Two gears in the lid drive of a cooking machine stand too far apart to mesh, and we need the wheel between them. Both are module 1.5, 20 degrees, 10 mm wide. The one on the lid's hinge has 22 teeth; the motor's pinion has 17 and sits 68.25 mm from the hinge axis.

A fixed stud stands on the line between them, 36 mm from the hinge axis. Its journal is 10 mm, with 10.2 mm between collar and clip.

The hinge gear takes up to 11.9 N m while lifting and turns at about 4.5 rpm, both ways. The space is greased but can get damp. The drive should run without rattle. Quantity: 3,000 a year.

The distance fixes the teeth: 36 = 0.75 × (22 + z) gives 26, and 0.75 × (26 + 17) = 32.25 closes the gap to the pinion.

At the hinge gear's 16.5 mm pitch radius, 11.9 N m makes 720 N on a tooth. Over 10 mm of width that is 720/(10 × 1.5 × 0.35), about 137 MPa. An idler's teeth are bent both ways in each turn, so I use 42CrMo4, hobbed and then hardened.

Both neighbours push the wheel the same way, so the stud carries 1,440 N. A 10 x 12 bronze bush, 10 long, sees 14 MPa, which suits slow greased running. The bore is therefore 12 mm, ground after hardening.

The wheel is a plain disc 42 mm across. It passes no torque to its stud, so it needs no hub or key. The teeth are thinned by 0.1 mm for a little backlash.

CAD program (CadQuery, mm):

```python
"""Idler gear."""

import math
import cadquery as cq

HINGE_MODULE = 1.5
IDLER_TEETH = 26
GEAR_T = 10
HINGE_BACKLASH = 0.1
IDLER_BUSH = 12


def polar(r, angle):
    return (r * math.cos(math.radians(angle)), r * math.sin(math.radians(angle)))


def toothed(module, teeth, backlash):
    """An involute spur gear of 20 degrees, with a tooth on +x."""
    pitch = module * teeth / 2
    base, root, tip = pitch * math.cos(math.radians(20)), pitch - 1.25 * module, pitch + module
    involute = lambda r: math.tan(a := math.acos(min(base / r, 1))) - a
    half = lambda r: math.degrees((math.pi * module / 2 - backlash) / 2 / pitch + involute(pitch) - involute(r))
    foot = max(base, root)
    middle = (2 * foot + tip) / 3
    at = lambda r, side, k: polar(r, 360 * k / teeth + side * half(r))

    outline = cq.Workplane("XY").moveTo(*at(root, -1, 0))
    for k in range(teeth):
        if k > 0:
            outline = outline.lineTo(*at(root, -1, k))
        if foot > root:
            outline = outline.lineTo(*at(foot, -1, k))
        outline = (
            outline.threePointArc(at(middle, -1, k), at(tip, -1, k))
            .lineTo(*at(tip, 1, k))
            .threePointArc(at(middle, 1, k), at(foot, 1, k))
        )
        if foot > root:
            outline = outline.lineTo(*at(root, 1, k))
    return outline.close()


gear = (
    toothed(HINGE_MODULE, IDLER_TEETH, HINGE_BACKLASH)
    .extrude(GEAR_T)
    .faces(">Z")
    .workplane(origin=(0, 0, GEAR_T))
    .hole(IDLER_BUSH)
)

result = gear
```
